- 100 a year, for the top end of a welded indoor vehicle frame.
- Job: tie the two side rails together and carry the outer rail of a tray conveyor.
- Datum: middle of the member; x across the vehicle, y outward, z up from mid-height.
- Side rails: 40 x 40 mm, centred at x = ±378. Their ends butt against the member's inner face at y = -20. The end sheet lies at y = 20, and its corners are cut at 45°, leaving room to x = ±374 there.
- Conveyor screws: M5 from above at x = ±112 and ±303, y = 6, on a face at z = 20.
- A soft 8.2 mm cable sleeve runs down at x = 0, y = 6.
- Two lamps enter from the end sheet at x = ±322, z = 2; their nuts are 16.2 mm over the corners, and their leads go on inward.
- Four cable loops, M4, sit on the inner face at x = -260, -100, 60 and 220, z = 0.
- Load: 650 N, spread along the conveyor rail.

Because the rails are 40 square and the top must be level, I take the same 40 x 40 x 5 box section in S235. It is sawn to 746, so each end stops at x = 373, just inside the cut corner, and still covers 15 mm of the side rail's end for the weld.

Spread over a 716 mm span, 650 N gives 58 N m. Across the cable hole the section modulus is about 5,400 mm³, so the stress is about 11 MPa. Strength is no concern; the wall is there for the threads, and 5 mm gives M5 one full diameter.

The lamp holes are 20 mm, which clears the nuts, and they run through both walls so that the leads come out inside the vehicle. The conveyor threads, the loop threads and the cable hole are drilled in a jig after welding.

CAD program (OpenSCAD, mm):

```openscad
// Upper cross tube.

$fn = 96;

BODY_LENGTH = 1340;
SHEET = 2;
END = BODY_LENGTH / 2;
PANEL_Z = [100, 533];
LAMP_X = 322;
LAMP_Z = 515;
TUBE = 40;
TUBE_WALL = 5;
TUBE_RADIUS = 7;
FRAME_Y = END - SHEET;
FRAME_Z = [45, PANEL_Z[1]];
CROSS_LENGTH = 746;
TOP_TUBE_Z = FRAME_Z[1] - TUBE / 2;
SLEEVE_HOLE = 8;
TUBE_HOLDERS = [-260, -100, 60, 220];
DECK_Y = 422;
RAIL_GAP = 436;
RAIL_W = 28;
RAIL_SCREWS = [-303, -112, 112, 303];
eps = 0.01;

// A hole down from the origin, open at both ends.
module drilled(d, depth) {
    translate([0, 0, -depth - eps])
        cylinder(d = d, h = depth + 2 * eps);
}

module rounded_rectangle(w, h, r) {
    offset(r = r)
        square([w - 2 * r, h - 2 * r], center = true);
}

// Box section along x, centred on the origin.
module box_tube(w, h, length) {
    rotate([90, 0, 90])
        linear_extrude(length, center = true)
            difference() {
                rounded_rectangle(w, h, TUBE_RADIUS);
                rounded_rectangle(w - 2 * TUBE_WALL, h - 2 * TUBE_WALL, TUBE_RADIUS - TUBE_WALL);
            }
}

RAIL_Y = [DECK_Y - RAIL_GAP / 2 - RAIL_W / 2, DECK_Y + RAIL_GAP / 2 + RAIL_W / 2];

y = RAIL_Y[1] - FRAME_Y + TUBE / 2;

difference() {
    box_tube(TUBE, TUBE, CROSS_LENGTH);

    // M5 rail screws
    for (x = RAIL_SCREWS)
        translate([x, y, TUBE / 2])
            drilled(5, TUBE_WALL + 1);

    // Sleeve hole
    translate([0, y, TUBE / 2])
        drilled(SLEEVE_HOLE, TUBE);

    // Lamp holes
    for (i = [-1, 1])
        translate([i * LAMP_X, TUBE / 2, LAMP_Z - TOP_TUBE_Z])
            rotate([-90, 0, 0])
                drilled(20, TUBE);

    // M4 tube holders
    for (x = TUBE_HOLDERS)
        translate([x, -TUBE / 2, 0])
            rotate([90, 0, 0])
                drilled(4, TUBE_WALL + 1);
}
```
